The display of an arm-worn therapy controller needs a cover that lets lit segments through and hides the rest.

Measure from the case's hose end along x, and from mid-width along y. The case is 82 mm wide, and its front is flat only in the middle: both long edges are rounded to R22 and start about 19 mm from mid-width. The front wall is 2.2 mm thick and may be recessed from outside, but must keep about 1 mm. The opening for the display is 75 x 39 mm, centred at x 51. The display's face lies 2.4 mm below the case's front surface. The key field starts at x 103.

It gets sleeves, knocks and wiping, but no steady load, and must sit flush with the case. One per controller, 20,000 a year.

The opening is 39 mm wide and the flat front about 37 mm, so a flat pane would have no land to stick to along its sides. The window therefore follows the case round both R22 edges, through 58° each. That makes it 74.5 mm wide and leaves a broad strip for adhesive film on either side.

Such a trough shape is moulded rather than cut from sheet. Acrylic is clear and hard enough for wiping, and a dark tint hides the unlit segments.

It is 1.2 mm thick. Recessed into the 2.2 mm wall it sits flush, leaves 1 mm of wall beneath and stays 1.2 mm clear of the display. Along the case it measures 82 mm, 3.5 mm beyond the opening at each end, and stops 11 mm before the keys. The corners have a 7 mm radius, and a 0.5 mm bevel breaks the outer rim.

CAD program (build123d, mm):

```python
"""Window."""

import math
from build123d import *

CASE_L = 150
CASE_W = 82
CASE_T = 43
FRONT_R = 22
WINDOW_X, WINDOW_L, WINDOW_T, WINDOW_WRAP, WINDOW_R, WINDOW_BEVEL = 51, 82, 1.2, 58, 7, 0.5


def turned(degrees):
    return Vector(math.cos(math.radians(degrees)), math.sin(math.radians(degrees)), 0)


def case_bar(inset, reach=20):
    """The case's section, drawn out along x."""
    half, lean = CASE_W / 2 - inset, math.tan(math.radians(1))
    with BuildPart() as bar:
        with BuildSketch(Plane.YZ.offset(-reach)) as section:
            Polygon(*[(side * (half - lean * z), z) for side, z in ((1, -reach), (1, CASE_T - inset), (-1, CASE_T - inset), (-1, -reach))], align=None)
            fillet(section.vertices().group_by(Axis.Y)[-1], FRONT_R - inset)
        extrude(amount=CASE_L + 2 * reach)
    return bar.part


def window_field(play):
    """Where the window lies: over the front and round both of its edges."""
    y, z = CASE_W / 2 - FRONT_R - 0.4, CASE_T - FRONT_R - play
    edge = turned(90 - WINDOW_WRAP) * 2 * FRONT_R
    with BuildPart() as field:
        with BuildSketch(Plane.YZ):
            Polygon((y, z), (y + edge.X, z + edge.Y), (-y - edge.X, z + edge.Y), (-y, z), align=None)
        extrude(amount=CASE_L)
        with BuildSketch(Pos(WINDOW_X, 0)):
            RectangleRounded(WINDOW_L + 2 * play, 2 * y + edge.X + 0.1 + 2 * play, WINDOW_R + play)
        extrude(amount=2 * CASE_T, mode=Mode.INTERSECT)
        add(case_bar(WINDOW_T), mode=Mode.SUBTRACT)
    return field.part


with BuildPart() as window:
    add(window_field(0))
    add(case_bar(0), mode=Mode.INTERSECT)
    front = case_bar(0).shell()
    edges = [edge for face in window.faces() if front.distance_to(face.center()) < 0.01 for edge in face.edges()]
    chamfer([edge for edge in edges if edges.count(edge) == 1], WINDOW_BEVEL)

result = window.part
```
